This is the body of a plug-in water head on a capacitor. Heights are from its lower end.

- Plugs 10 mm into a 55 mm bore and seals there. Water returns through holes reaching out to 47.5 mm diameter
- A clamp ring (55.2 mm bore, four M4 cap screws on a 70 mm circle) pushes down on a snap ring at 11. Screw heads reach 21.4, and a straight key must pass from above
- A 37.8 mm flow tube ends at 54. Its two O-rings, between 45 and 53, run in a 38 mm bore and part return from supply
- A 28 mm rod slides through the middle
- Guide bush: 39.9 mm, then 41.96 mm from 80.5; it sits from 71 to 84 with an O-ring near its foot, under a 2 mm washer and a snap ring
- Leakage gathers at 79 and must drain
- Cap: 50 mm bore, seated at 73, with three M4 set screws at 79 and, at the same height, a 2 mm drain hole in its rear flat
- Two G1/4 unions, 8 mm deep
- 3 bar; 1,600 N downward

Unions need flat seats and everything else is round, so hexagon bar is the natural stock. Brass C360 cuts freely and stands up to clean water. The piece is turned, then drilled from the sides.

The hexagon is 60 mm across flats and starts at 26 mm. Four screws can each stand 15° from the middle of a flat. Their 7 mm heads then pass by 0.3 mm: 35 × cos 15° − 3.5 = 30.3 mm, against 30 mm. Below it the neck is 54.95 mm, with an O-ring groove at 3 mm and a snap ring groove at 11 mm.

Inside, a 44 mm return bore opens to 48 mm at the mouth. The 38 mm sealing bore follows, then a 35 mm supply bore whose upper edge seats the bush. The return port is at 36 mm on the front flat and the supply port at 63 mm on the rear one. A 2 mm hole at 79 mm drains the leakage.

At the neck's groove 603 mm² carries 1,600 N, or 2.7 MPa.

The model, in build123d:

```python
"""Water chamber."""

from build123d import *

SLIP = 0.05
END_PLAY = 0.3
BREAK = 0.5
LEAD_IN, LEAD_IN_DROP = 1.5, 0.5  # ramp for an O-ring, long and deep
PORT_D = 13.16
GLAND_W = 2.7
GLAND_DEEP = 1.5
SNAP_DEEP = 0.6
SNAP_W = 1.6
HEX = 60
NECK_D, NECK_H, SEAM_H, SEAM_GAP, LAND_D = 55, 26, 73, 0.3, 58
NECK_GLAND = 3
NECK_SNAP = 11
OUTLET_H = 36
INLET_H = 63
MOUTH_D, OUTLET_BORE, OUTLET_TOP, TUBE_SEAT, INLET_BORE = 48, 44, 43, 38, 35
SPIGOT_D, SPIGOT_ROOT, SPIGOT_GROOVE, CHAMBER_H, WASHER_BORE = 50, 47, 4.4, 90, 42
BUSH_D = 40
BUSH_H = 13
BUSH_SEAT = 71
WASHER_T = 2
WASHER_SNAP_W = 1.9
TUBE_UP = 54
SET_H = 6
WEEP_D, WEEP_H, WEEP_ROOM = 2, SEAM_H + SET_H, 3  # what passes the sliding O-ring runs out at the rear, through the cap's own hole
CUT = Mode.SUBTRACT


def ring(outer, inner, z, height, mode=Mode.ADD):
    """Extrudes a ring, or a disc if inner is 0, upward from z."""
    with BuildSketch(Plane.XY.offset(z)) as plan:
        Circle(outer / 2)
        if inner:
            Circle(inner / 2, mode=CUT)
    extrude(plan.sketch, height, mode=mode)


def hexagon(flats, z, height):
    """Extrudes a hexagon with a flat toward -y."""
    with BuildSketch(Plane.XY.offset(z)) as plan:
        RegularPolygon(flats / 2, 6, major_radius=False)
    extrude(plan.sketch, height)


def side_hole(d, z, side=1):
    """Cuts a hole from the axis out through the rear, or with side -1 the front."""
    with BuildSketch(Plane.XZ) as plan, Locations((0, z)):
        Circle(d / 2)
    extrude(plan.sketch, -side * HEX, mode=CUT)


def rims(piece, *places):
    """The circular edges at each (diameter, z)."""
    return [e for e in piece.edges().filter_by(GeomType.CIRCLE)
            if any(abs(2 * e.radius - d) + abs(e.arc_center.Z - z) < 0.001 for d, z in places)]


def lead_in(piece, d, z):
    """Chamfers a rim with the ramp that an O-ring slides over."""
    edge, = rims(piece, (d, z))
    face, = [f for f in piece.faces().filter_by(Plane.XY) if edge in f.edges()]
    chamfer(edge, LEAD_IN_DROP, LEAD_IN, reference=face)


neck, spigot, washer_z, gutter_z = NECK_D - SLIP, SPIGOT_D - SLIP, BUSH_SEAT + BUSH_H, WEEP_H - WEEP_ROOM / 2
with BuildPart() as p:
    ring(neck, INLET_BORE, 0, NECK_H)
    hexagon(HEX, NECK_H, SEAM_H - SEAM_GAP - NECK_H)
    ring(LAND_D, 0, SEAM_H - SEAM_GAP, SEAM_GAP)
    ring(spigot, 0, SEAM_H, CHAMBER_H - SEAM_H)
    ring(INLET_BORE, 0, 0, CHAMBER_H, CUT)
    ring(TUBE_SEAT, 0, 0, TUBE_UP + END_PLAY, CUT)
    ring(OUTLET_BORE, 0, 0, OUTLET_TOP, CUT)
    ring(BUSH_D, 0, BUSH_SEAT, BUSH_H, CUT)
    ring(WASHER_BORE, 0, gutter_z, CHAMBER_H, CUT)
    chamfer(rims(p, (OUTLET_BORE, 0)), (MOUTH_D - OUTLET_BORE) / 2)
    chamfer(rims(p, (neck, 0), (spigot, CHAMBER_H), (WASHER_BORE, CHAMBER_H)), BREAK)
    lead_in(p, TUBE_SEAT, OUTLET_TOP)
    lead_in(p, BUSH_D, gutter_z)
    ring(NECK_D, NECK_D - 2 * GLAND_DEEP, NECK_GLAND, GLAND_W, CUT)
    ring(NECK_D, NECK_D - 2 * SNAP_DEEP, NECK_SNAP, SNAP_W, CUT)
    ring(SPIGOT_D, SPIGOT_ROOT, SEAM_H + SET_H - SPIGOT_GROOVE / 2, SPIGOT_GROOVE, CUT)
    ring(WASHER_BORE + 2 * SNAP_DEEP, 0, washer_z + WASHER_T, WASHER_SNAP_W, CUT)
    side_hole(PORT_D, OUTLET_H, -1)
    side_hole(PORT_D, INLET_H)
    side_hole(WEEP_D, WEEP_H)

result = p.part
```
